Design the bottom of a pool robot. It holds 0.5 kg of debris and carries the running gear. Datum: pool floor under the wheel axis, x across, front toward -y, in mm.

- Side wheels, 86 across: axis at z 43; fixed axles with 10 bores from x ±127.5.
- Casters at y ±145: 14 collar thrusting at z 50, 11 stem to z 66, 3 index pin at radius 14.5. Free swing, anticlockwise from above and counted from the pin pointing away from the wheels, 3 to 28 degrees in front, 0 to 15 at the rear; turned half round, locked at 6 and 0.
- Latch pins, 3 thick, at x ±142, y ±63.6, z 36.2; latch feet 3.8 thick.
- Cover and screen rest at z 43.
- Two ballast plates, 160 x 40 x 3, at y -48 and 54.
- A 140 x 46 rubber inlet flap, held along y 20.
- Brush backs, 36 x 4, at x ±95.
- Drains at x ±53, y -116.5, taking water only from above the screen. Under each hangs a rubber flap on three 2.9 studs at y -103, 16 apart, the middle one at the drain's x.

Lifted full, the latches pull with up to 120 N in all. Chlorinated water; 100,000 a year.

One moulding has to hold the wheels, casters and latches in line, so I make it in ABS by injection moulding, with a general wall of 3 mm. The cavity forms the underside; slides form the wheel wells with their axle spigots, and the latch eyes.

The floor lies 8 mm above the pool. The inlet's 124 x 22 mm mouth sits in a raised hood, so its flap closes 8 mm above the floor on which the debris settles. Each drain has a chimney up to the screen's level, which keeps dirty water out of it.

The caster towers have a stepped bore, about 14.3 then 11.5 mm, whose step takes the thrust. A curved slot beside it limits the swing, and a separate hole locks the pin. Each latch foot runs between two eyes about 4.5 mm apart, so its pin is held on both sides: 120 N shared evenly over four feet is 30 N each. Ribs carry the ballast at z 16.5. Radii of 1.5 mm and more ease the main corners of the wells.

The model, in build123d:

```python
"""Tray."""

import math
from build123d import *

WALL, MID, THIN = 3, 2.5, 2
DRAFT = 1
SLOPE, PIN_SLOPE = math.tan(math.radians(DRAFT)), math.tan(math.radians(0.6))
PILOT = {2.2: 1.75, 2.9: 2.3, 3.5: 2.8}  # cored holes for thread-forming screws
BOSS = {2.2: 5, 2.9: 6.2, 3.5: 7.4}
RING_ANGLES = (0, 10, 20, 29, 36, 42, 48, 54, 61, 70, 80, 90, 100, 110, 119, 126, 132, 138, 144, 151, 160, 170, 180)
SKIRT_Z, SKIRT = 43, (149.5, 173.5, 0.35, 171.5, 0.59)
RIM_Z, UPSTAND_Z, FLOOR_Z = SKIRT_Z - WALL, 51, 8
TUB = (((114.5, 135, 0.4, 131, 0.65), FLOOR_Z), ((123.5, 143, 0.4, 139, 0.65), 9.7), ((128.5, 149, 0.4, 145, 0.65), 14.5), ((140, 166, 0.4, 163, 0.68), 47))
GRILLE_X, GRILLE_BACK, CASTER_BAY = (34, 84), ((-135, 10), (-151, RIM_Z)), (52, 80, 22)
FIN, FIN_X, FIN_T, FIN_PITCH, FIN_SET_BACK, FINS = ((-149, 12.3, 2), (-130, 9), (-130, RIM_Z + 1), (-165, RIM_Z + 1), (-155, 30.5, 4)), 39, 3.2, 9.4, 1.1, 5
INLET_Y, INLET_Z, INLET_HOOD, INLET_MOUTH = 3, 19, (138, 46), (124, 22)  # the inlet with its flap and strip
STRIP_Y = 20
STRIP_Z = 20.25
STRIP_PITCH = 62
STRIP_SPACER_D = 5.4
STRIP_SCREWS = [(k * STRIP_PITCH, STRIP_Y) for k in (-1, 0, 1)]
BALLAST, BALLAST_Z, BALLAST_HOLE, BALLAST_SPOTS = (160, 40, 3), 16.5, 8.5, ((0, -48), (0, 54))  # it leaves the robot about 5 N heavy under water
DRAINS, CHIMNEY = ((53, -116.5), (-53, -116.5)), (36, 13, 2.5)  # each drain is walled up to the screen tray, so that only filtered water leaves
DRAIN_FLAP_Y = 4.5
DRAIN_STUDS = ((-16, 9), (0, 9), (16, 9))
BRUSH_X = 95
BRUSH_L = 36
BRUSH_BACK = 4
WHEEL_R = 43
AXLE_D = 14
AXLE_X = 127.5
SPIGOT_D = 10
SPIGOT_L = 11
WELL_R = 45.5
WELL_X = 125.3
WELL_LEDGE = 3  # the screen tray's seat runs on round the wheel wells
CASTER_Y = 145
FORK_PLATE_Z = 46
COLLAR_D = 14
COLLAR_Z = 50
STEM_D = 11
STEM_Z = 66
INDEX_R, INDEX_D, TOWER_R = 14.5, 3, 20.3
SKEW = {"front": 25, "rear": 15}  # the free index slots
SLOT_START, LOCKED_AT = {"front": 3, "rear": 0}, {"front": 6, "rear": 0}
LATCH_PIVOT = (142, 36.2)
LATCH_FOOT_Y = 63.6
LATCH_EYE_D = 3.02


def rectangle(width, length, radius=0, x=0, y=0):
    return [(x + u * width / 2, y + v * length / 2, radius) for u, v in ((-1, -1), (1, -1), (1, 1), (-1, 1))]


def outline(corners, grow=0.0):
    """The wire round corners (x, y and perhaps a radius), which run anticlockwise, moved outward by grow."""
    points, ends, edges = [Vector(*c[:2]) for c in corners], [], []
    for k, p in enumerate(points):
        a, b = (p - points[k - 1]).normalized(), (points[(k + 1) % len(points)] - p).normalized()
        p = p + Vector(a.Y + b.Y, -a.X - b.X) * (grow / (1 + a.dot(b)))
        if len(corners[k]) < 3 or not corners[k][2]:
            ends.append((p, p))
            continue
        radius, half = max(corners[k][2] + math.copysign(1, a.cross(b).Z) * grow, 0.5), math.acos(a.dot(b)) / 2
        ends.append((p - a * (radius * math.tan(half)), p + b * (radius * math.tan(half))))
        edges.append(Edge.make_three_point_arc(ends[-1][0], p + (b - a).normalized() * (radius / math.cos(half) - radius), ends[-1][1]))
    return Wire([Edge.make_line(ends[k - 1][1], ends[k][0]) for k in range(len(ends))] + edges)


def prism(corners, root, tip, grow=0.0, slope=SLOPE, plane=Plane.XY):
    """A drafted block over an outline, from root to tip along the plane's normal; it narrows toward the tip."""
    return Solid.make_loft([plane.offset(root) * outline(corners, grow), plane.offset(tip) * outline(corners, grow - slope * abs(tip - root))], ruled=True)


def along_x(corners, root, tip, grow=0.0, slope=SLOPE):
    return prism(corners, root, tip, grow, slope, Plane.YZ)


def rod(start, end, d, slope=0.0):
    """A cylinder, or with a slope a cone that is d across at its end and thicker at its start."""
    way = Vector(end) - Vector(start)
    plane = Plane(start, z_dir=way)
    return Solid.make_cone(d / 2 + slope * way.length, d / 2, way.length, plane) if slope else Solid.make_cylinder(d / 2, way.length, plane)


def block(x, y, z):
    return Solid.make_box(x[1] - x[0], y[1] - y[0], z[1] - z[0], Plane((x[0], y[0], z[0])))


def posts(spots, root, tip, d):
    return [rod((x, y, root), (x, y, tip), d, SLOPE) for x, y in spots]


def holes(spots, z0, z1, d):
    add([rod((x, y, z0), (x, y, z1), d) for x, y in spots], mode=Mode.SUBTRACT)


def pilots(spots, mouth, floor, screw):
    """Cored holes, with draft, for thread-forming screws of that size."""
    add([rod((x, y, mouth), (x, y, floor), PILOT[screw] - PIN_SLOPE * abs(floor - mouth), PIN_SLOPE) for x, y in spots], mode=Mode.SUBTRACT)


def both_sides(*shapes):
    return [copy for shape in shapes for copy in (shape, shape.mirror(Plane.YZ))]


def either_side(*spots):
    return [Vector(side * x, y, z) for x, y, z in spots for side in (1, -1)]


def nearest(shape, spots):
    """The edges of a shape that pass nearest these spots."""
    def edge_at(spot):
        around = [edge for edge in shape.edges() if (edge @ 0.5 - Vector(spot)).length < edge.length + 2 * WALL]
        return min(around, key=lambda edge: edge.distance_to(spot))

    return list(dict.fromkeys(edge_at(spot) for spot in spots))


def blend(piece, radius, spots):
    fillet(nearest(piece, spots), radius)


def rounded(solid, level, radius):
    """The solid with the edges of its lowest (0) or highest (-1) face rounded."""
    return solid.fillet(radius, solid.faces().sort_by(Axis.Z)[level].edges())


def polar(radius, angle):
    return radius * math.cos(math.radians(angle)), radius * math.sin(math.radians(angle))


def plan(shape, z, angle, inset=0.0):
    """The point of an outline in plan at an angle from the nose, on the +x side."""
    s, c = math.sin(math.radians(angle)), math.cos(math.radians(angle))
    length, roundness = shape[1:3] if c > 0 else shape[3:5]
    r = roundness + (1 - roundness) * (s ** 8 + c ** 8) ** -0.125
    point = Vector(shape[0] * r * s, -length * r * c, z)
    return point - outward(shape, angle) * inset if inset else point


def outward(shape, angle):
    along = plan(shape, 0, angle + 0.1) - plan(shape, 0, angle - 0.1)
    return Vector(along.Y, -along.X, 0).normalized()


def ring(points):
    """A closed curve through one point at each of the ring angles, and its mirror image."""
    first, last = (points[1] - points[0]).length / RING_ANGLES[1], (points[-1] - points[-2]).length / RING_ANGLES[1]
    return Wire([Edge.make_spline([Vector(side * p.X, p.Y, p.Z) for p in points], [Vector(side * first, 0, 0), Vector(-side * last, 0, 0)], parameters=list(RING_ANGLES), scale=False) for side in (1, -1)])


def inside_of(profile, out, inset):
    """A profile, which runs up the outside and then inward, moved into the piece by inset."""
    ways = [Vector((b - a).dot(out), b.Z - a.Z).normalized() for a, b in zip(profile, profile[1:])]
    mitres = [Vector(-a.Y - b.Y, a.X + b.X) * (inset / (1 + a.dot(b))) for a, b in zip([ways[0], *ways], [*ways, ways[-1]])]
    return [p + out * m.X + Vector(0, 0, m.Y) for p, m in zip(profile, mitres)]


def hull(profile, smooth=(0, 0), closed=False):
    """The solid that profile(angle) sweeps round the plan: creased at each of its points, but smooth between the two that smooth names."""
    rings = [ring(points) for points in zip(*(profile(angle) for angle in RING_ANGLES))]
    faces = [] if closed else [Face(rings[0]), Face(rings[-1])]
    rings, k = rings + rings[:closed], 0
    while k < len(rings) - 1:
        end = max(smooth[1] * (k == smooth[0]), k + 1)
        faces += Shell.make_loft(rings[k:end + 1], ruled=end == k + 1).faces()
        k = end
    return Solid(Shell(faces)).fix()


def band(shape, *levels):
    """A solid over an outline in plan, through levels of (z, inset)."""
    return hull(lambda angle: [plan(shape, z, angle, inset) for z, inset in levels])


def tub(inset):
    def profile(angle):
        points = [plan(TUB[0][0], FLOOR_Z, angle, 20), *(plan(shape, z, angle) for shape, z in TUB)]
        points = inside_of(points, outward(TUB[1][0], angle), inset)[1:]
        points[0].Z, points[-1].Z = FLOOR_Z + inset, TUB[-1][1]
        return points

    return hull(profile, (0, 2))


def wheel_well(grow):
    radius = WELL_R + grow
    edge = [Edge.make_three_point_arc((radius, WHEEL_R), (0, WHEEL_R + radius), (-radius, WHEEL_R)), *Wire.make_polygon([(-radius, WHEEL_R), (-radius - 1, -5), (radius + 1, -5), (radius, WHEEL_R)], close=False).edges()]
    inner = Plane.YZ.offset(WELL_X - 5) * Wire(edge)
    outer = Plane.YZ.offset(WELL_X + 45) * Wire(edge).translate((0, -WHEEL_R)).transform_geometry(Matrix([[1.016, 0, 0, 0], [0, 1.016, 0, WHEEL_R], [0, 0, 1.016, 0], [0, 0, 0, 1]]))
    return Solid.make_loft([inner, outer], ruled=True) & prism(rectangle(100, 140, 0, WELL_X + 50), -6, 100, grow + 49 * SLOPE)


def under_tray(grow, rim_z):
    """The room under the tray, grown by so much."""
    (y0, z0), (y1, z1) = GRILLE_BACK
    lean = (y1 - y0) / (z1 - z0)
    back = [(-180, 0), (y0 - lean * z0 + grow * math.hypot(1, lean), 0), (y1 + grow * math.hypot(1, lean) + lean * (rim_z - z1), rim_z), (-180, rim_z)]
    grille = along_x(back, 0, 100, slope=0) & prism(rectangle(GRILLE_X[1] - GRILLE_X[0], 200, 0, sum(GRILLE_X) / 2, -140), 0, 50, grow + 0.4)
    casters = [prism(rectangle(*CASTER_BAY, 0, -CASTER_Y - 15), 0, rim_z, grow + 0.7), rod((0, -CASTER_Y, 30), (0, -CASTER_Y, FORK_PLATE_Z + grow), 2 * (TOWER_R + grow), SLOPE)]
    hood = prism(rectangle(*INLET_HOOD, 8, 0, INLET_Y), 0, INLET_Z - WALL + grow, grow + 0.6, 2 * SLOPE)
    ledge = prism(rectangle(60, 2 * WELL_R, 0, WELL_X + 30), 0, rim_z, grow + WELL_LEDGE + 0.7)
    return (block((-190, 190), (-215, 215), (-20, rim_z)) - tub(grow)).fuse(*both_sides(wheel_well(grow), ledge, grille), *casters, *(c.rotate(Axis.Z, 180) for c in casters), hood)


def latch_spots(offsets):
    return [(side * LATCH_PIVOT[0], way * (LATCH_FOOT_Y + offset)) for side in (1, -1) for way in (1, -1) for offset in offsets]


def from_well(tip_x, d, slope=SLOPE):
    """A round boss on the wheel axis, from within the well's stepped wall."""
    return rod((WELL_X - WELL_LEDGE - WALL / 2, 0, WHEEL_R), (tip_x, 0, WHEEL_R), d, slope) - block((0, WELL_X - WALL / 2), (-20, 20), (RIM_Z + WALL / 2, 60))


def chimney():
    """The wall round a drain, blended inside and out into a patch of the floor."""
    bore, floor = rectangle(*CHIMNEY), FLOOR_Z + WALL
    with BuildPart(mode=Mode.PRIVATE) as wall:
        add(prism(bore, FLOOR_Z + 1, floor, 2 * THIN, 0))
        add(prism(bore, FLOOR_Z + 1, SKIRT_Z, THIN + 0.3, PIN_SLOPE))
        fillet(wall.edges(Select.NEW), THIN / 2)
        add(rounded(prism(bore, SKIRT_Z, floor, 0, PIN_SLOPE), 0, THIN / 2), mode=Mode.SUBTRACT)
    return wall.part


def under_grille():
    """What lies behind the middle of the grille's back wall."""
    (y0, z0), (y1, z1) = GRILLE_BACK
    lean = (y1 - y0) / (z1 - z0)
    return along_x([(y0 - lean * z0 + 1.4, 0), (0, 0), (0, 50), (y0 + lean * (50 - z0) + 1.4, 50)], 0, 100, slope=0)


with BuildPart() as tray:
    add(under_tray(WALL, SKIRT_Z) & band(SKIRT, (0, 7), (RIM_Z - 0.3, 1.1), (SKIRT_Z + 0.1, 1), (100, 2.4)))
    add(band(SKIRT, (SKIRT_Z - 1, WALL + 0.75), (UPSTAND_Z, WALL + 1.05)) - band(SKIRT, (SKIRT_Z - 2, WALL + 2.9), (UPSTAND_Z + 1, WALL + 2.7)))
    add(posts([(0, -CASTER_Y), (0, CASTER_Y)], FORK_PLATE_Z + 1, STEM_Z - 0.1, STEM_D + 4.6) + posts([(0, -CASTER_Y), (0, CASTER_Y)], FORK_PLATE_Z + 1, COLLAR_Z + WALL, COLLAR_D + 4.6))
    add([prism(rectangle(9, 17, 0, x, y), RIM_Z, SKIRT_Z, slope=0) for x, y in latch_spots([0])])
    add(under_tray(0, RIM_Z), mode=Mode.SUBTRACT)
    inlet_side, rim = INLET_Y + INLET_HOOD[1] / 2, [plan(TUB[-1][0], RIM_Z, angle, MID) for angle in (50, 130)]
    ledges = [(WELL_X - WELL_LEDGE, way * y, z) for y, z in ((WELL_R / 2, RIM_Z), (WELL_R + WELL_LEDGE, RIM_Z - 12)) for way in (1, -1)]
    bays = [(0, way * (CASTER_Y - CASTER_BAY[0] / 2), RIM_Z) for way in (1, -1)]
    blend(tray, WALL / 2, either_side(*rim, *ledges, (WELL_X, 0, WHEEL_R + WELL_R)) + bays)  # radii under the rim, in the wheel wells and in the caster bays
    blend(tray, WALL / 2, [(0, inlet_side, INLET_Z - WALL), (0, inlet_side + WALL, FLOOR_Z + WALL)])
    face_x, end_y, bay_x = WELL_X - WELL_LEDGE - WALL, WELL_R + WELL_LEDGE + WALL, CASTER_BAY[0] / 2 + WALL
    blend(tray, 1.5 * WALL, either_side(*((face_x, way * end_y, RIM_Z - 12) for way in (1, -1))))  # radii round the feet of the wells and the bays
    blend(tray, WALL / 2, either_side((face_x, 0, FLOOR_Z + WALL), *((WELL_X + 2, way * end_y, RIM_Z - 10) for way in (1, -1))))
    blend(tray, 1, [(0, bay_x - CASTER_Y, FLOOR_Z + WALL), *either_side((bay_x, CASTER_Y + 4, RIM_Z - 9))])
    for k in range(FINS):
        fin = along_x(FIN, 0, 100, slope=0).translate((0, k * FIN_SET_BACK, k * 0.3)) & prism(rectangle(FIN_T, 60, 0, FIN_X + k * FIN_PITCH, -150), RIM_Z + 1, 0, slope=PIN_SLOPE)
        add(both_sides(fin - under_grille()))
    back = [sum(pair) / 2 for pair in zip(*GRILLE_BACK)]
    blend(tray, 1, either_side(*((FIN_X + k * FIN_PITCH + way * FIN_T / 2, *back) for k in range(FINS) for way in (1, -1))))  # radii at the fins' roots and in the caster towers
    blend(tray, 1, [(0, way * (CASTER_Y + TOWER_R), FORK_PLATE_Z) for way in (1, -1)])
    for way, end in ((-1, "front"), (1, "rear")):  # caster seats, with a free slot and a locking hole for the index pin
        add([rod((0, way * CASTER_Y, FORK_PLATE_Z), (0, way * CASTER_Y, top), d + 0.3, PIN_SLOPE) for top, d in ((COLLAR_Z + 0.05, COLLAR_D), (STEM_Z, STEM_D))], mode=Mode.SUBTRACT)
        with BuildSketch(Plane((0, way * CASTER_Y, FORK_PLATE_Z))):
            start = 180 - 90 * way + SLOT_START[end]
            SlotArc(Edge.make_circle(INDEX_R, start_angle=start, end_angle=start + SKEW[end]), INDEX_D + 0.2)
            with Locations(polar(INDEX_R, LOCKED_AT[end] - 90 * way)):
                Circle(INDEX_D / 2 + 0.1)
        extrude(amount=WALL, mode=Mode.SUBTRACT)
    thrust_ring = from_well(AXLE_X, AXLE_D + 4.2) - rod((AXLE_X + 1, 0, WHEEL_R), (WELL_X - WELL_LEDGE - 2, 0, WHEEL_R), AXLE_D + 0.2, SLOPE)
    add(both_sides(thrust_ring, from_well(AXLE_X + SPIGOT_L, SPIGOT_D - 0.5)))
    add(both_sides(rod((AXLE_X + SPIGOT_L, 0, WHEEL_R), (WELL_X + 1, 0, WHEEL_R), PILOT[3.5] - 0.12, PIN_SLOPE)), mode=Mode.SUBTRACT)
    add([prism(rectangle(8.4, 3.6, 0, x, y), RIM_Z + 0.5, LATCH_PIVOT[1] - 3.6) for x, y in latch_spots([-4, 4])])  # latch eyes
    add([rod((x, y - 7, LATCH_PIVOT[1]), (x, y + 7, LATCH_PIVOT[1]), LATCH_EYE_D) for x, y in latch_spots([0])], mode=Mode.SUBTRACT)
    add(posts(STRIP_SCREWS, INLET_Z - 1, STRIP_Z, STRIP_SPACER_D))
    add(posts(STRIP_SCREWS, INLET_Z - 1, FLOOR_Z + 2, BOSS[2.9]) + posts(BALLAST_SPOTS, FLOOR_Z + 1, BALLAST_Z + BALLAST[2] - 0.1, BALLAST_HOLE - 0.6))
    for x, y in BALLAST_SPOTS:  # bearers and locating lugs for the ballast
        add([prism(rectangle(1.8, BALLAST[1] - 2, 0, u, y), FLOOR_Z + 1, BALLAST_Z) for u in (-65, -10, 10, 65)])
        add([prism(rectangle(10, 1.8, 0, u, y + math.copysign(BALLAST[1] / 2 + 1.2, y)), FLOOR_Z + 1, BALLAST_Z + BALLAST[2] - 1) for u in (-72, 72)])
    socket = rectangle(BRUSH_L, BRUSH_BACK, 0, BRUSH_X)
    add(both_sides(prism(socket, FLOOR_Z + 1, FLOOR_Z + BRUSH_BACK + THIN, THIN)))
    add(both_sides(prism(socket, FLOOR_Z - 1, FLOOR_Z + BRUSH_BACK, -0.04, 0)), mode=Mode.SUBTRACT)
    with Locations(*DRAINS):
        add(chimney())
    with BuildSketch(Plane((0, INLET_Y - 6, INLET_Z))):
        RectangleRounded(*INLET_MOUTH, 8)
    extrude(amount=-WALL, mode=Mode.SUBTRACT)
    with BuildSketch(Plane.XY.offset(FLOOR_Z)):  # drain slots
        with Locations(*DRAINS):
            with GridLocations(8.5, 0, 4, 1):
                SlotOverall(11, 5, rotation=90)
    extrude(amount=WALL, mode=Mode.SUBTRACT)
    holes([(x + u, y + DRAIN_FLAP_Y + v) for x, y in DRAINS for u, v in DRAIN_STUDS], FLOOR_Z, FLOOR_Z + WALL, 3)
    pilots(STRIP_SCREWS, STRIP_Z, STRIP_Z - 8.7, 2.9)
    pilots(BALLAST_SPOTS, BALLAST_Z + BALLAST[2], FLOOR_Z + 1.8, 3.5)

result = tray.part
```
